Requirements for the piece that keeps a ring fingertip in a powered rehabilitation glove:

- It covers the pulp of the fingertip. The cloth over the nail exists, and the two are sewn together along the side seams.
- Taking the mouth as datum, the finger is about 17 mm wide and 10.5 mm deep below the seams at 2 mm, then about 18.5 mm wide and 7 mm deep at 17 mm. It ends at about 26 mm.
- As suction straightens the finger, the glove pulls back on the fingertip with up to 8.9 N.
- Apart from one narrow loop nearer the hand, the rest of the finger's palm side must stay bare, so that the wearer feels what he holds.
- It touches skin and is washed by hand.
- One per glove, 30,000 gloves a year.

Only the last part of the finger needs covering, so the pocket is 28.5 mm long outside and covers no more of the palm side. Its closed end takes the 8.9 N when the finger is pulled straight.

It is 2 mm neoprene, die-cut flat, sewn round the rim and steamed on the hand last. Steaming gives it the rounded end in one piece, with no seam under the pulp where the wearer grips.

The outer face stands about 12.7 mm below the side seams near the mouth and 9.4 mm at 17 mm along. Less the cloth, that leaves 10.7 and 7.4 mm for the pulp: close enough to hold the fingertip, while the stretch cloth gives for a thicker one. Its edges lie in one plane, so it meets the upper cloth along a plain seam.

The part in build123d (millimetres):

```python
"""Ring pocket, drawn where it lies on the hand: X (u) runs across toward the little finger, Y (v) toward the fingertips, Z out of the back.

The mouth, the brief's datum, is at Y = 160. The side seams lie on Z = 0, and the pocket hangs below them, toward -Z.
"""

import math
from bisect import bisect
from build123d import *

CLOTH = 2  # each domed piece is cut flat on a steel-rule die, sewn, and steamed on one hand last; it is drawn as it leaves the last
TOPSTITCH_DEEP = 0.35
PALM = [(-10, 0, 28.5, 20), (10, -1.5, 31.5, 20), (30, -3.5, 34.5, 20), (48, -5, 37.5, 19), (64, -3, 45, 17), (80, -4, 49, 16), (92, -3, 46, 15), (104, 3, 38.5, 14), (140, 4, 36, 11)]
PALM_FULL, KNUCKLES, WEBS = 3.2, 100, 134  # fullness of its section; it falls from the knuckles to the webs
DIGIT_FULL, DIGIT_FADE, BLEND = 2.6, 25, 4  # fullness of a digit's section; its ridge runs out into the hand, and blends with its neighbours
RIDGES = {
    "Thumb": (-50, [(72, 28, 15, 14.5), (92, 29.5, 11.5, 15), (104, 30, 10.5, 14), (113, 30.5, 11, 13), (122, 29.5, 10, 11.5), (137, 29.5, 7.5, 7)]),
    "Index": (0, [(80, -18, 19, 16), (105, -19, 16, 15), (125, -20, 12.5, 14), (143, -22.5, 11, 13.5), (160, -26, 11.5, 11.5), (176, -30, 12, 7.5)]),
    "Middle": (0, [(90, 7, 16, 16), (116, 7, 14, 15), (138, 6, 11, 14.5), (157, 6, 10, 13.5), (175, 4, 10, 11.5), (191, 3, 11, 8.5)]),
    "Ring": (0, [(78, 28, 14, 14.5), (104, 30, 11, 13.5), (125, 29.5, 11, 14), (143, 29.5, 10.5, 13), (162, 28.5, 10.5, 11.5), (177, 28, 11.5, 8.5)]),
    "Little": (24, [(88, 6, 11, 11), (106, 3.5, 11, 12.5), (120, 3, 11, 14), (140, 3, 10, 12), (157, 3, 8.5, 8)]),
}
PALM_SIDE = 1.1  # depth of the fingers' pockets, to the height of the back
THUMB_SIDE = [(104, 1.3), (122, 1.5), (137, 2.1), (150, 2.1)]  # the same along the thumb, which lies on edge in a deep pocket
CUFF_EDGE, BLUE_EDGE = -1, 75  # along v
SEAM_THUMB, SEAM_INDEX = -64, -38  # the zones' limits along u
SEAM_MIDDLE, SEAM_RING, SEAM_LITTLE = -6.5, 17.5, 41
SEAMS = {"Index": (105, 143), "Middle": (116, 155), "Ring": (104, 143), "Little": (107,)}  # along v
THUMB_POCKET = (17, 44, 107, 146)  # across and along the thumb: it reaches past the thumb's joint, down to the web
POCKETS = {"Index": (-45, -12, 160, 191), "Middle": (-11, 18, 173, 205), "Ring": (13, 43, 160, 192), "Little": (48, 80, 126, 157)}


def between(rows, s):
    """The sizes at s, on a smooth curve through rows (s, size, ...)."""
    k = min(max(bisect([r[0] for r in rows], s), 1), len(rows) - 1)
    before, a, b, after = rows[max(k - 2, 0)], rows[k - 1], rows[k], rows[min(k + 1, len(rows) - 1)]
    step = b[0] - a[0]
    t = min(max((s - a[0]) / step, 0), 1)
    beyond = min(max(s - a[0] - t * step, -10), 10)
    sizes = []
    for i in range(1, len(a)):
        p, q = (b[i] - before[i]) / (b[0] - before[0]), (after[i] - a[i]) / (after[0] - a[0])
        sizes.append(a[i] + t * t * (3 - 2 * t) * (b[i] - a[i]) + step * t * (1 - t) * ((1 - t) * p - t * q) + beyond * (q if t else p))
    return sizes


def turned(u, v, heading):
    """(u, v) as across and along a line of that heading."""
    c, s = math.cos(math.radians(heading)), math.sin(math.radians(heading))
    return u * c - v * s, u * s + v * c


def back(u, v, digits=tuple(RIDGES)):
    """How high the glove's back stands over the side seams: the hand, with the ridges of these digits blended in."""
    centre, half, high = between(PALM, v)
    w = high * (1 - abs((u - centre) / half) ** PALM_FULL - (max(v - KNUCKLES, 0) / (WEBS - KNUCKLES)) ** PALM_FULL)
    for heading, rows in map(RIDGES.get, digits):
        across, along = turned(u, v, heading)
        centre, half, high = between(rows, along)
        past = max((along - rows[-1][0]) / rows[-1][2], (rows[0][0] - along) / DIGIT_FADE, 0)
        ridge = high * (1 - math.hypot((across - centre) / half, past) ** DIGIT_FULL)
        w = max(w, ridge) + max(BLEND - abs(w - ridge), 0) ** 2 / (4 * BLEND)
    return w if w > 0 else 12 * math.tanh(w / 12)


def over(height, u, v, gap):
    """The point that lies so far off the surface at (u, v)."""
    normal = Vector(height(u - 0.5, v) - height(u + 0.5, v), height(u, v - 0.5) - height(u, v + 0.5), 1).normalized()
    return Vector(u, v, height(u, v)) + normal * gap


def digit_back(*digits):
    return lambda u, v: back(u, v, digits)


def pocket(digit):
    return lambda u, v: PALM_SIDE * back(u, v, (digit,))


def thumb_pocket(across, along):
    """The depth of the thumb's pocket, in the thumb's own frame."""
    return between(THUMB_SIDE, along)[0] * back(*turned(across, along, -RIDGES["Thumb"][0]), ("Thumb",))


PANELS = {
    "Hand back": (back, (-68, 56, CUFF_EDGE, BLUE_EDGE), -CLOTH, CLOTH, 1),
    "Thumb root panel": (back, (SEAM_THUMB, SEAM_INDEX, BLUE_EDGE, 109), -CLOTH, CLOTH, 1),
    "Thumb tip panel": (back, (-96, SEAM_THUMB, BLUE_EDGE, 121), -CLOTH, CLOTH, 1),
    "Index root panel": (back, (SEAM_INDEX, SEAM_MIDDLE, BLUE_EDGE, SEAMS["Index"][0]), -CLOTH, CLOTH, 1),
    "Index middle panel": (digit_back("Index"), (-40, SEAM_MIDDLE, *SEAMS["Index"]), -CLOTH, CLOTH, 1),
    "Index tip panel": (digit_back("Index"), (-45, -8, SEAMS["Index"][1], 191), -CLOTH, CLOTH, 1),
    "Middle root panel": (back, (SEAM_MIDDLE, SEAM_RING, BLUE_EDGE, SEAMS["Middle"][0]), -CLOTH, CLOTH, 1),
    "Middle middle panel": (digit_back("Middle"), (SEAM_MIDDLE, SEAM_RING, *SEAMS["Middle"]), -CLOTH, CLOTH, 1),
    "Middle tip panel": (digit_back("Middle"), (-11, 18, SEAMS["Middle"][1], 205), -CLOTH, CLOTH, 1),
    "Ring root panel": (back, (SEAM_RING, SEAM_LITTLE, BLUE_EDGE, SEAMS["Ring"][0]), -CLOTH, CLOTH, 1),
    "Ring middle panel": (digit_back("Ring", "Little"), (SEAM_RING, SEAM_LITTLE, *SEAMS["Ring"]), -CLOTH, CLOTH, 1),
    "Ring tip panel": (digit_back("Ring"), (13, 43, SEAMS["Ring"][1], 192), -CLOTH, CLOTH, 1),
    "Little root panel": (back, (SEAM_LITTLE, 66, BLUE_EDGE, SEAMS["Little"][0]), -CLOTH, CLOTH, 1),
    "Little tip panel": (digit_back("Little"), (SEAM_LITTLE, 80, SEAMS["Little"][0], 156), -CLOTH, CLOTH, 1),
    **{f"{digit} pocket": (pocket(digit), limits, -CLOTH, CLOTH, -1) for digit, limits in POCKETS.items()},
    "Thumb pocket": (thumb_pocket, THUMB_POCKET, -CLOTH, CLOTH, -1),
}


def last(name, gap, margin=4):
    """The solid under a panel's surface, a margin larger than the panel."""
    height, (u0, u1, v0, v1), *_ = PANELS[name]
    step = 0.8 if u1 in (SEAM_INDEX, SEAM_LITTLE) or name == "Thumb pocket" else 1.6  # these have tight creases
    across, along = (math.ceil((size + 2 * margin) / step) for size in (u1 - u0, v1 - v0))
    net = [[over(height, u0 - margin + i * step, v0 - margin + j * step, gap) for j in range(along + 1)] for i in range(across + 1)]
    return Solid.extrude(Face.make_surface_from_array_of_points(net, tol=0.05, min_deg=3, max_deg=3), (0, 0, -50))


name = "Ring pocket"
stitches = None

_, (u0, u1, v0, v1), gap, thick, side = PANELS[name]
with BuildPart() as cloth:
    with Locations((u0, v0)):
        Box(u1 - u0, v1 - v0, 30, align=Align.MIN)
    add(last(name, gap + thick), mode=Mode.INTERSECT)
    add(last(name, gap), mode=Mode.SUBTRACT)
    if stitches:
        add(stitches - last(name, gap + thick - TOPSTITCH_DEEP), mode=Mode.SUBTRACT)
    if side < 0:
        mirror(about=Plane.XY, mode=Mode.REPLACE)

result = cloth.part
```
